Staff switch on and charge a serving robot at a small removable panel in its back. Design that panel.

- It fills an opening 130 mm wide and 120 mm high, with 12 mm corners, and continues the curved skin around it.
- It rests on a flat seat 11 mm below the skin, measured square to the skin at the opening's centre. The skin leans 11° forward there, and the seat with it, but the opening's sides run level into the body. The seat has four M4 threads, 54 mm to each side and 49 mm up and down, measured along the seat from the point square below the opening's centre on the skin, and a clear window 90 mm wide and 96 mm high.
- It carries a main switch (22 mm thread, 25 mm collar), a charge socket (16 mm, collar 20 mm) and two push buttons (16 mm, collar 18 mm). All are held by nuts behind; collars stand up to 4 mm high.
- Nothing may stand proud of the skin, where a passer-by could press it.
- A thumb presses with up to 50 N. Wiped daily; 100 a year.

The outside must match a curved body and the inside a flat seat, so the thickness varies across the panel. Powder-printed PA12, sanded and painted, does this with no mould.

The panel is 0.8 mm smaller than the opening on every side, room for paint and for the cover's tolerance. Its back is flat on the seat.

A recess 84 mm wide, 72 mm high and 8 mm deep takes the controls. The tallest collar, 4 mm, stays well below the skin, so nobody brushes against a button. The floor left is 3 mm thick, thin enough for the panel nuts. The controls stand in two rows, 44 mm apart across and 32 mm apart in height, and their nuts pass the seat's window. The holes are 0.6 mm larger than the threads.

The four M4 screws sit in 9 mm pockets, which go down to the recess's level and clamp the same 3 mm floor. The skin falls away toward the corners, so the pockets are just under 6 mm deep there, still deeper than the 2.2 mm screw heads.

The model, in CadQuery:

```python
"""Hatch, drawn in its place on the robot: x points forward from the drive wheels' axle, y to the robot's left, z up from the floor.
The opening's centre on the skin lies at x = -237, y = 0, z = 532, and the panel faces backward."""

import math
import cadquery as cq

FRONT, REAR = 1, -1
LEFT, RIGHT = 1, -1
SIDES = (LEFT, RIGHT)
UP = (0, 0, 1)
CLEAR = {3: 3.4, 4: 4.5, 5: 5.5, 6: 6.6, 8: 9}  # clearance holes, ISO 273


def pairs(*points):
    """Each point on the left, then on the right."""
    return [(x, side * y) for x, y in points for side in SIDES]


DRAFT = 3
BODY = [
    (154, -231, 214, 194, 35, 5.2, 2.1),
    (178, -230, 215, 193, 35, 5.2, 2.1),
    (196, -226, 217, 188, 35, 5.1, 2.1),
    (230, -238, 221, 197, 35, 5, 2.1),
    (300, -249, 223, 205, 35, 4.6, 2.1),
    (370, -252, 220, 210, 34, 4.1, 2.1),
    (460, -248, 206, 208, 17, 3.5, 2.1),
    (560, -232, 169, 194, -17, 3, 2.1),
    (640, -213, 122, 171, -49, 2.7, 2.1),
    (690, -197, 82, 151, -64, 2.6, 2.1),
    (705, -194, 72, 147, -67, 2.6, 2.1),
    (722, -204, 72, 155, -70, 2.8, 2.1),
    (755, -217, 70, 168, -72, 3, 2.2),
    (805, -220, 60, 173, -66, 3, 2.3),
    (866, -216, 41, 166, -56, 3, 2.3),
    (930, -208, 26, 151, -53, 3, 2.2),
    (985, -199, 12, 133, -53, 3.1, 2.1),
    (1030, -188, -2, 115, -53, 3.3, 2),
    (1052, -179, -9, 103, -53, 3.3, 2),
    (1063, -167, -14, 88, -53, 3, 2),
    (1072, -147, -19, 67, -53, 2.6, 2),
    (1084, -120, -26, 39, -53, 2.2, 2),
]
BODY_LEVELS = [154, 166, *range(174, 223, 6), *range(234, 670, 20), 668, *range(680, 746, 7), *range(754, 1030, 17), 1037, 1045, 1051, 1056, 1060, 1063, 1066, 1069, 1072, 1075, 1078]  # closer at cove, waist and shoulder
PARTING = {FRONT: -90, REAR: 52}  # each half runs on past the seam to this plane
HATCH_Z, HATCH_W, HATCH_H = 532, 130, 120  # service hatch
OPENING_R = 12
HATCH_BACK, HATCH_RECESS = 11, 8  # depths of the hatch's flat back and of its switch recess
HATCH_SCREWS = pairs((49, 54), (-49, 54))
MAIN_SWITCH_AT, CHARGE_AT, RESET_AT, RELEASE_AT = (14, 22), (14, -22), (-18, 22), (-18, -22)
MAIN_SWITCH, CHARGE_SOCKET, PUSH_BUTTON = (22, 16, 25, 2.2, 37), (16, 15, 20, 4, 19), (16, 15, 18, 2, 33)


def body_row(z):
    """The body's section at any height, on curves that pass through the rows and never overshoot them."""
    k = min(max(sum(row[0] <= z for row in BODY) - 1, 0), len(BODY) - 2)
    step = BODY[k + 1][0] - BODY[k][0]
    t, row = (z - BODY[k][0]) / step, []
    for i in range(1, 7):
        before, now, after = ((BODY[j + 1][i] - BODY[j][i]) / (BODY[j + 1][0] - BODY[j][0]) for j in (max(k - 1, 0), k, min(k + 1, len(BODY) - 2)))
        p, q = (2 * a * now / (a + now) if a * now > 0 else 0 for a in (before, after))
        row.append(BODY[k][i] + step * (now * t * t * (3 - 2 * t) + p * t * (1 - t) ** 2 + q * t * t * (t - 1)))
    return row


def skin_point(half, z, angle):
    """A point of the front or rear half; angle is 0 on the centre line, 90 at the left seam and -90 at the right one."""
    back, front, width, seam, *fullness = body_row(z)
    depth, n = (front - seam, fullness[1]) if half == FRONT else (seam - back, fullness[0])
    c, s = math.cos(math.radians(angle)), math.sin(math.radians(angle))
    r = (abs(c) ** n + abs(s) ** n) ** (-1 / n)
    return cq.Vector(seam + half * depth * r * c, (width - depth * r * c * math.tan(math.radians(DRAFT))) * r * s, z)


def skin_normal(half, z, angle):
    along = skin_point(half, z, angle + 0.1) - skin_point(half, z, angle - 0.1)
    return along.cross(skin_point(half, z + 0.1, angle) - skin_point(half, z - 0.1, angle)).normalized() * half


def on_skin(half, z, angle=0):
    """A frame on the skin: z points out of it, x up along it."""
    normal = skin_normal(half, z, angle)
    return cq.Plane(skin_point(half, z, angle), cq.Vector(UP) - normal * normal.z, normal)


def body_section(half, z):
    """Half a section, carried on past the seam at its draft."""
    points = [skin_point(half, z, angle) for angle in range(-90, 91, 9)]
    x = PARTING[half]
    feet = [cq.Vector(x, p.y + side * abs(p.x - x) * math.tan(math.radians(DRAFT)), z) for p, side in ((points[0], RIGHT), (points[-1], LEFT))]
    return cq.Wire.assembleEdges([
        cq.Edge.makeLine(feet[0], points[0]),
        cq.Edge.makeSpline(points, parameters=list(range(len(points)))),
        cq.Edge.makeLine(points[-1], feet[1]),
        cq.Edge.makeLine(feet[1], feet[0]),
    ])


def body(half):
    """The front or rear half of the body as a solid."""
    return cq.Workplane(obj=cq.Solid.makeLoft([body_section(half, z) for z in BODY_LEVELS]))


def back_window(z, width, height, grow=0):
    """A rounded opening through the back, cut square to the parting."""
    return (
        cq.Workplane("YZ", origin=(-300, 0, z))
        .rect(width + 2 * grow, height + 2 * grow)
        .extrude(160)
        .edges("|X")
        .fillet(OPENING_R + grow)
    )


HATCH = on_skin(REAR, HATCH_Z)

part = (
    back_window(HATCH_Z, HATCH_W, HATCH_H, -0.8)
    .intersect(cq.Workplane(HATCH).workplane(offset=-HATCH_BACK).box(200, 200, 40, centered=(True, True, False)))
    .intersect(body(REAR))
)

recess = cq.Sketch().rect(72, 84).vertices().fillet(10).reset().push(HATCH_SCREWS).circle(4.5).reset()
part = part.cut(cq.Workplane(HATCH).workplane(offset=-HATCH_RECESS).placeSketch(recess).extrude(20))

part = part.cut(cq.Workplane(HATCH).pushPoints(HATCH_SCREWS).circle(CLEAR[4] / 2).extrude(-20))
for place, sizes in ((MAIN_SWITCH_AT, MAIN_SWITCH), (CHARGE_AT, CHARGE_SOCKET), (RESET_AT, PUSH_BUTTON), (RELEASE_AT, PUSH_BUTTON)):
    part = part.cut(cq.Workplane(HATCH).pushPoints([place]).circle(sizes[0] / 2 + 0.3).extrude(-20))

result = part
```
